- Guide bar of a bench tool grinder. The tool head slides along it, rocks with it through 41.5 degrees, and is fed by it 9 mm each way.
- Datum: the housing's left end; places are at mid-travel.
- Bearings, 25 mm bore: 2 to 27 mm and 260 to 284 mm.
- The head, 25 mm bore, brings its middle within 35 mm of the left bearing. It brings 30 N along the bar, 136 mm above it; its give must stay well under 0.02 mm.
- A stop arm, 25 mm bore, at 296 to 308 mm must move with the bar.
- A feed sleeve, 14 mm bore, lies at 332 to 396 mm. The bar turns in it. A spring of 53 to 104 N holds the bar against the sleeve's outer end.
- A closed knob ends the room at 420 mm.
- The bar enters from the left, after the sleeve. Grinding dust; 1,000 a year.

The head's 30 N acts 136 mm up and bends the bar with 4.1 N m. With 233 mm between bearings, the slope under the head is 4,080 x (233² - 3 x 35 x 198) / (3 x 210,000 x 19,175 x 233) = 0.00005 rad. That is 0.007 mm at the cutter, about a third of the limit.

C45 is turned at its ends, induction hardened where head and bearings slide in the dust, and ground to 24.96 mm. It stays soft at the stop arm, where a 6 mm hole takes a cross pin.

The bar enters from the left, so every step gets smaller to the right: 24.96, 13.96, then an M10x1 thread for a washer and two nuts. The nuts lock on each other and leave the sleeve 0.3 mm of play, so the bar rocks freely. The spring takes up the play.

The left end starts at the mouth of its bearing. Fed 9 mm to the right, it still has 15 mm of bearing.

The part in build123d (millimetres):

```python
"""Bar. The spring draws its washer against the sleeve's outer end; both shoulders stay clear, so that the sleeve is never nipped.

Built about z, which runs to the right, toward the knob; z = 0 lies 192 mm from the housing's left end.
"""

from math import radians, tan
from build123d import *

RUN = 0.04
CENTRE_D = 3.5
BAR_D = 25
BAR_X = (-190, 217)
TAIL_D = 14
SLEEVE_X = (140, 172, 204)
STOP_ARM_X = (104, 116, 134)
SLEEVE_GAP = 0.3
ARM_PIN_D = 6
ARM_PIN_ANGLE = 140
TO_X = Rot(0, 90, 0)
ARM_PIN = Rot(0, 0, ARM_PIN_ANGLE) * Pos(0, 0, sum(STOP_ARM_X[:2]) / 2) * TO_X


def turned(*profile, mode=Mode.ADD):
    """Revolves the outline (radius, z) about z."""
    with BuildSketch(Plane.XZ) as section:
        Polygon(*profile, align=None)
    revolve(section.sketch, Axis.Z, mode=mode)


def ring(outside, bore, z0, z1, edge=0.4):
    """A ring or plug with its outer edges broken."""
    r = outside / 2
    turned((bore / 2, z0), (r - edge, z0), (r, z0 + edge), (r, z1 - edge), (r - edge, z1), (bore / 2, z1))


def groove(d, depth, z0, z1, flank=0):
    """Round a shaft of diameter d; its side at z1 may slope outward by flank."""
    r = d / 2
    turned((r - depth, z0), (r, z0), (r, z1 + flank), (r - depth, z1), mode=Mode.SUBTRACT)


def relief(d, pitch, shoulder, way):
    """The run-out of an outside thread that lies that way from its shoulder."""
    groove(d, 0.75 * pitch, shoulder, shoulder + way * max(1, 1.5 * pitch), way * 0.75 * pitch)


def centre_hole(z, way, d=CENTRE_D):
    turned((0, z), (d / 2, z), (0, z + way * d / 2 / tan(radians(30))), mode=Mode.SUBTRACT)


step, shoulder = SLEEVE_X[0] - SLEEVE_GAP, SLEEVE_X[2] - SLEEVE_GAP
with BuildPart() as bar:
    ring(BAR_D - RUN, 0, BAR_X[0], step, 1)
    ring(TAIL_D - RUN, 0, step - 1, shoulder)
    ring(10, 0, shoulder - 1, BAR_X[1], 0.8)
    relief(10, 1, shoulder, 1)
    centre_hole(BAR_X[1], -1)
    with Locations(ARM_PIN):
        Cylinder(ARM_PIN_D / 2, 2 * BAR_D, mode=Mode.SUBTRACT)

result = bar.part
```
